Loose bars, used in pairs, tighten a 65 mm chuck: one holds the body while the other turns the scroll ring. A single bar also seats the chuck on its thread.

- Holes in body and ring: 5 mm across, 10 mm deep, radial, with mouths at 32.5 mm from the chuck's axis.
- The same bar turns an adjusting sleeve by a 5 mm hole, 5.5 mm deep.
- Torque about the chuck's axis: 10 N m, with a hand force of at most 120 N.
- It must not stay bent, and must slip in and out easily with either end.
- Oily hands, coolant, loose in a drawer.
- Two per product, 3,000 a year.

Hand force sets the length. An 80 mm bar stands 70 mm out of its hole. Pulled 10 mm from the end, it works at 92.5 mm from the chuck's axis, so 10 N m takes 108 N.

The hole sets the diameter: 4.9 mm slides easily into 5 mm. That makes the bar slender for its job. At the hole's mouth it bends with 108 N x 60 mm = 6.5 N m, which is about 560 MPa. Mild steel would stay bent, so the bar is tempered 42CrMo4.

Both ends are alike, with 0.5 mm chamfers that find the hole and leave no sharp edge. The bar is turned to length and size from stock and blackened against rust. It has no head or knob, so either end fits.

The model, in CadQuery:

```python
"""Tommy bar."""

import cadquery as cq

EDGE = 0.5  # broken edges
BAR_D = 5
TOMMY_D, TOMMY_L = BAR_D - 0.1, 80  # two loose bars seat the chuck on its nose and tighten the jaws

result = (
    cq.Workplane("XY")
    .circle(TOMMY_D / 2)
    .extrude(TOMMY_L)
    .edges("%CIRCLE")
    .chamfer(EDGE)
)
```
